A driverless carrier has a scanner slot round its body. This part closes the top of the lower body under that slot and keeps chips and drips off the wheels. 100 a year.

Datum: the body's centre, x across and y along.

- The skirt round it has inner faces at x = ±348.5 and y = ±498.5 mm, with inner corners of radius 68.5. Its top edge lies 2 mm above the rails that carry this part.
- Those rails have M5 nuts at x = ±334.5, y = -270, 0 and 270.
- Slot walls of 1.5 mm S235 are welded on top, outer faces at x = ±240 and y = ±392. Within x = ±230 and y = ±380 the space must stay open for cables and units.
- Scanners stand at (280, 430) and (-280, -430). Their heads, up to 66 mm across, must slide out diagonally through the corner with this part in place.
- Hands reach its edges during service.

The part is a flat cover with a large opening and two free corners, so one laser-cut sheet does it. It is S235 because steel walls are welded to it. At 2 mm thick it ends level with the skirt's top edge.

The outline is 696 × 996 mm with 68 mm corners, which leaves 0.5 mm to the skirt all round. The opening is 466 × 770 mm. That leaves a ledge 5.5 mm wide inside the slot walls, enough to stand and weld them on.

At two opposite corners a slot 72 mm wide runs out at 45° from the scanner's centre. A 66 mm head has 3 mm on each side and leaves without the lid being unscrewed.

Six 5.5 mm holes take the M5 screws. The cut edges are broken 0.3 mm for hands. That misses the four upright corners where the scanner slots run out through the outline: left plain, they would be sharp points of 58°, right where a hand draws a scanner out. They are rounded to a radius of 3 mm in the cutting outline.

The model, in build123d:

```python
"""Skirt lid. x and y start at the body's centre, z at the floor: the lid lies from z = 218 to 220."""

from collections import defaultdict
from functools import cache
from build123d import *

WIDTH, CORNER = 700, 70
LENGTH = 1000
HALF_W, HALF_L = WIDTH / 2, LENGTH / 2
SLOT_Z = 220
EDGE_BREAK = 0.3  # on the cut edges that a hand can meet
SKIN_T = 1.5
LID_T = 2
CLEAR = {2.5: 2.9, 3: 3.4, 4: 4.5, 5: 5.5, 6: 6.6, 8: 9, 10: 11}
ANGLE_GAUGE = 14
INSIDE_X, LID_Z = HALF_W - SKIN_T, SLOT_Z - LID_T
LID_SCREW_Y = (-270, 0, 270)
SLOT_X, SLOT_Y = 240, 392
CORNER_X, CORNER_Y = HALF_W - CORNER, HALF_L - CORNER
DOWN = (Align.CENTER, Align.CENTER, Align.MAX)


def grid(xs, ys):
    return [(x, y) for x in xs for y in ys]


def both(v):
    return -v, v


def level(z, way=1):
    """A level face at z that looks up (1) or down (-1)."""
    return Plane((0, 0, z), (1, 0, 0), (0, 0, way))


def drill(face, points, d, depth):
    with Locations(face), Locations(*points):
        Cylinder(d / 2, depth, align=DOWN, mode=Mode.SUBTRACT)


def opening(face, points, w, h, r, depth):
    with BuildSketch(face) as shape:
        with Locations(*points):
            RectangleRounded(w, h, r)
    extrude(shape.sketch, -depth, mode=Mode.SUBTRACT)


def slab(face, w, h, r, height, at=(0, 0)):
    with BuildSketch(face) as shape:
        with Locations(at):
            RectangleRounded(w, h, r)
    extrude(shape.sketch, height)


def break_edges(sheet, t):
    """Breaks all the cut edges that a sheet of thickness t has so far, on both its faces."""
    normals = defaultdict(list)
    for face in sheet.faces():
        for edge in face.edges():
            normals[edge].append(face.normal_at(edge @ 0.5))
    square = [edge for edge, (one, other) in normals.items() if abs(one.dot(other)) < 0.1]
    chamfer([edge for edge in square if abs(edge.length - t) > 0.01], EDGE_BREAK)


@cache
def make_skirt_lid():
    inset = SKIN_T + 0.5
    with BuildPart() as lid:
        slab(level(LID_Z), WIDTH - 2 * inset, LENGTH - 2 * inset, CORNER - inset, LID_T)
        opening(level(SLOT_Z), [(0, 0)], 2 * SLOT_X - 14, 2 * SLOT_Y - 14, 12, LID_T)
        with BuildSketch(level(SLOT_Z)):  # a scanner slides out through its corner
            for way in both(1):
                SlotCenterPoint((way * HALF_W, way * HALF_L), (way * CORNER_X, way * CORNER_Y), 72)
        extrude(amount=-LID_T, mode=Mode.SUBTRACT)
        tips = lid.edges().filter_by(Axis.Z).filter_by(lambda e: abs(e.center().X) > CORNER_X + 1 and abs(e.center().Y) > CORNER_Y + 1)
        fillet(tips, 3)  # the sharp corners where the slots run out through the outline
        break_edges(lid, LID_T)
        drill(level(SLOT_Z), grid(both(INSIDE_X - ANGLE_GAUGE), LID_SCREW_Y), CLEAR[5], LID_T)
    return lid.part


result = make_skirt_lid()
```
